Design the plate that closes either end of a floor-standing coolant tank on a grinding machine. One design must serve both ends.

- The tank's body is a trough of 2.66 mm steel sheet, open at the top and at both ends. Outside it is 805 mm wide and 497 mm high. Its two lower bends have an inside radius of 3 mm.
- At one end, a pump deck as wide as the tank lies on the top edges of trough and plate. At the other end, a loose lid lies there. Both need a level seat.
- The tank holds mineral grinding oil, 870 kg/m³. It normally stands about half full but may be overfilled to the brim, and must then neither leak nor stay bent.
- The outside gets splashed with oil and is wiped down.
- The machine is built 40 times a year, so 80 plates are needed.

The plate must seal the trough, hold back a brim-full tank and give lid and deck a level seat. I cut it by laser from mild steel sheet, weld it on and paint it with the tank. It needs no bends, and one outline fits both ends.

The outline is the trough's outside, 805 x 497 mm, so the plate covers the trough's cut edges and the seam can be welded from outside. The lower corners have a radius of 3 + 2.66 = 5.66 mm, which follows the outside of the bends. Square corners would stand out there. The top edge is straight and level with the trough's.

The thickness is 2.66 mm, as in the trough. To check it, I take an upright strip held only at its foot, which ignores the help of the sides. Brim-full, the moment is 870 x 9.81 x 0.497³ / 6 = 175 N mm per mm of width. The stress is 175 x 6 / 2.66² = 148 MPa, and S235 yields at 235 MPa. By the same sum, 1.9 mm sheet would reach 290 MPa.

The model, in build123d:

```python
"""Tank end."""

from build123d import *

TANK_X = (-1290, -485)
TANK_Z = 497
TANK_T = 2.66
ADD = Mode.ADD
FORE = (1, 0, 0)
RIGHT = (0, 1, 0)
UP = (0, 0, 1)


def across(axis, station):
    """The sketch plane square to an axis; its coordinates are (y, z), (x, z) or (x, y)."""
    return {"X": Plane.YZ.offset(station), "Y": Plane.XZ.offset(-station), "Z": Plane.XY.offset(station)}[axis]


def outline(plane, corners):
    """A polygon of (u, v) or (u, v, radius) corners."""
    with BuildSketch(plane) as sketch:
        Polygon(*[c[:2] for c in corners], align=None)
        for u, v, *radius in corners:
            if radius and radius[0]:
                fillet(sketch.vertices().sort_by_distance((u, v, 0))[0], radius[0])
    return sketch.sketch


def both_sides(half):
    """An outline that is symmetric about u = 0."""
    return half + [(-u, *rest) for u, *rest in reversed(half)]


def push(sketch, axis, span, mode=ADD):
    extrude(sketch, amount=span[1] - span[0], dir={"X": FORE, "Y": RIGHT, "Z": UP}[axis], mode=mode)


def prism(axis, span, corners, mode=ADD):
    push(outline(across(axis, span[0]), corners), axis, span, mode)


TANK_HALF = (TANK_X[1] - TANK_X[0]) / 2

with BuildPart() as end:
    prism("Z", (0, TANK_T), both_sides([(TANK_HALF, 0, 3 + TANK_T), (TANK_HALF, TANK_Z)]))

result = end.part
```
